This piece closes the top of a small rotary actuator over its upper bearing and gives the customer a locating boss. Measure from the floor of its pocket and the shaft's axis.

- Pocket: 20.4 across, 1.5 deep, open where the housing's front face cuts it, 5.5 from the axis. The piece lies flush with the housing's top and front.
- Bearing: 9 mm outside, inner ring 6.2, standing 1.0 above the floor. It pushes up with 20 N through its outer ring. The screws must never clamp it.
- Shaft: 5 mm, turning.
- Screws: three M2 countersunk, heads 3.8 across, on radius 7.6 at 90 (straight back), -20 and 200 degrees, seen from above and counted anticlockwise from the right. No head may stand proud.
- Boss: 10 h9, 1.5 above the housing. A lever turns 0.5 above that.

We build 3,000 a year.

The bearing stands proud of the pocket, so I let it centre the piece: a 9 mm seat in the underside fits over the outer ring, and the rim, 20.3 across, stays loose in the pocket. The boss and the seat are turned and bored true to each other, which puts the boss on the shaft's axis.

The seat is 1.07 deep against 1.0 of bearing. The screws therefore press the rim onto the housing, and the ring keeps 0.07 mm of play. Upward thrust lands on a shoulder 0.7 wide. Inside it a 7.6 mm relief clears the turning inner ring, and a 5.4 mm hole clears the shaft.

The thinnest metal it crosses, from the seat's corner to the foot of the boss, is 0.65 mm; 20 N over that ring of 19 mm² is 1 MPa. Aluminium 6061-T6, anodised, is enough. The front is milled flat at 5.5 mm, and the countersinks leave the heads 0.1 below the surface.

CAD program (OpenSCAD, mm):

```openscad
// Retainer. Its underside lies at z = 0.

$fn = 96;
eps = 0.01;

LEAD_IN = 0.3;
EDGE_BREAK = 0.2;
BODY_H = 13.5;
FRONT_Y = -5.5;
UPPER_BEARING = [5, 9, 3, 6.2];  // MR95ZZ
UPPER_BEARING_Z = 10;
END_PLAY = 0.07;  // between the upper bearing and the retainer; the bearing's height above the pocket floor and the depth of the retainer's seat stray by 0.05 together
RETAINER_D = 20.3;
RETAINER_T = 1.5;
RETAINER_HOLE_D = 5.4;
BOSS_D = 9.98;  // 10 h9
BOSS_H = 1.5;
RETAINER_Z = BODY_H - RETAINER_T;
RETAINER_SEAT_DEPTH = UPPER_BEARING_Z + UPPER_BEARING[2] + END_PLAY - RETAINER_Z;
RETAINER_RELIEF_D = 7.6;  // clears the inner ring
RETAINER_RELIEF_DEPTH = 1.3;
RETAINER_SCREW_R = 7.6;
RETAINER_SCREW_ANGLES = [90, -20, 200];
RETAINER_CLEAR_D = 2.2;
RETAINER_CSK_D = 4;
RETAINER_CSK_DROP = 0.3;

top = RETAINER_T + BOSS_H;
seat_r = UPPER_BEARING[1] / 2;
boss_r = BOSS_D / 2;
hole_r = RETAINER_HOLE_D / 2;
csk_r = RETAINER_CSK_D / 2;
clear_r = RETAINER_CLEAR_D / 2;

module blank() {
    rotate_extrude()
        polygon([
            [seat_r + EDGE_BREAK, 0],
            [RETAINER_D / 2 - EDGE_BREAK, 0],
            [RETAINER_D / 2, EDGE_BREAK],
            [RETAINER_D / 2, RETAINER_T - EDGE_BREAK / 2],
            [RETAINER_D / 2 - EDGE_BREAK / 2, RETAINER_T],
            [boss_r, RETAINER_T],
            [boss_r, top - LEAD_IN],
            [boss_r - LEAD_IN, top],
            [hole_r, top],
            [hole_r, RETAINER_RELIEF_DEPTH],
            [RETAINER_RELIEF_D / 2, RETAINER_RELIEF_DEPTH],
            [RETAINER_RELIEF_D / 2, RETAINER_SEAT_DEPTH],
            [seat_r, RETAINER_SEAT_DEPTH],
            [seat_r, EDGE_BREAK]
        ]);
}

// countersunk from z = 0 down
module screw_hole() {
    rotate_extrude()
        polygon([
            [0, eps],
            [csk_r, eps],
            [csk_r, -RETAINER_CSK_DROP],
            [clear_r, clear_r - csk_r - RETAINER_CSK_DROP],
            [clear_r, -RETAINER_T - eps],
            [0, -RETAINER_T - eps]
        ]);
}

difference() {
    blank();

    translate([-RETAINER_D / 2 - eps, FRONT_Y - RETAINER_D, -eps])
        cube([RETAINER_D + 2 * eps, RETAINER_D, top + 2 * eps]);

    // broken edge along the flat
    rotate([90, 0, 90])
        linear_extrude(height = 2 * RETAINER_D, center = true)
            polygon([
                [FRONT_Y - eps, RETAINER_T - EDGE_BREAK - eps],
                [FRONT_Y + EDGE_BREAK + eps, RETAINER_T + eps],
                [FRONT_Y - eps, RETAINER_T + eps]
            ]);

    for (a = RETAINER_SCREW_ANGLES)
        translate([RETAINER_SCREW_R * cos(a), RETAINER_SCREW_R * sin(a), RETAINER_T])
            screw_hole();
}
```
